Design the floor of an outdoor cabinet that holds a drone dock's electrics. Datum: the cabinet's middle, at the top of its sill frame.

The floor rests on two 30 mm tubes along y, centred at x = ±537.5, and on one along x at y = 0. That middle tube has 3.3 mm pilot holes at x = ±130 and ±390. Welded 30 mm corner posts at (±537.5, ±537.5) are already in place. Wall sheets later close the frame at x = ±552.5.

It carries a 10 kg control box with 4.5 mm foot holes at (±312, ±160), and an earth bar with 4.5 mm holes at (-438, -380) and (-322, -380). The mains lead enters at (-450, 450) through an M16 gland. Only 50 mm is open below the frame, so nuts are hard to hold from there. The air is damp. We need 50 a year.

The floor has to go in after the frame is welded, and that sets its outline. The posts leave 1,045 mm between them, so I make it 1,037 mm in y, and it slides in from the side with 4 mm to spare at each edge. In x it is 1,103 mm, which laps 29 mm onto each side tube and stays 1 mm inside the wall sheets.

It is a flat 3 mm sheet of 5052, cut by laser. This alloy stands damp air without paint. Four 5.5 mm holes take 4.2 mm screws into the middle tube, and the 1.3 mm of play covers the weldment's error.

Nuts are hard to hold underneath, so the box and earth bar get six 5.4 mm holes for M4 clinch nuts, pressed in beforehand. A 16.2 mm hole takes the gland.

The part in FreeCAD (millimetres):

```python
"""Dock floor."""

import FreeCAD as App
import Part
from FreeCAD import Vector

CLINCH_HOLE = 5.4
SHEET_HOLE = 5.5
FRAME_HALF = 552.5
FRAME_TUBE = 30
RAIL_L = 2 * (FRAME_HALF - FRAME_TUBE)
RAIL_HOLES = (-390, -130, 130, 390)
CASE_EARS = [(i * 312, j * 160) for i in (-1, 1) for j in (-1, 1)]
INLET_AT = (-450, 450)
EARTH_AT = (-380, -380)
EARTH_BAR = (130, 8, 10)


def holes(d, spots, low, high):
    """Upright holes."""
    return [Part.makeCylinder(d / 2, high - low, Vector(x, y, low)) for x, y in spots]


def block(xs, ys, zs, r):
    """A box between limits, with upright corners of radius r."""
    box = Part.makeBox(xs[1] - xs[0], ys[1] - ys[0], zs[1] - zs[0], Vector(xs[0], ys[0], zs[0]))
    upright = [e for e in box.Edges if abs(e.CenterOfMass.z - sum(zs) / 2) < 0.01]
    return box.makeFillet(r, upright)


def both(half):
    return -half, half


FLOOR_T = 3
EARTH_SCREWS = [(EARTH_AT[0] + x, EARTH_AT[1]) for x in both(EARTH_BAR[0] / 2 - 7)]
FLOOR_NUTS = CASE_EARS + EARTH_SCREWS

floor = block(both(FRAME_HALF - 1), both(RAIL_L / 2 - 4), (0, FLOOR_T), 3)
floor = floor.cut(
    holes(SHEET_HOLE, [(x, 0) for x in RAIL_HOLES], 0, FLOOR_T)
    + holes(CLINCH_HOLE, FLOOR_NUTS, 0, FLOOR_T)
    + holes(16.2, [INLET_AT], 0, FLOOR_T)
)

result = floor
Part.show(result)
```
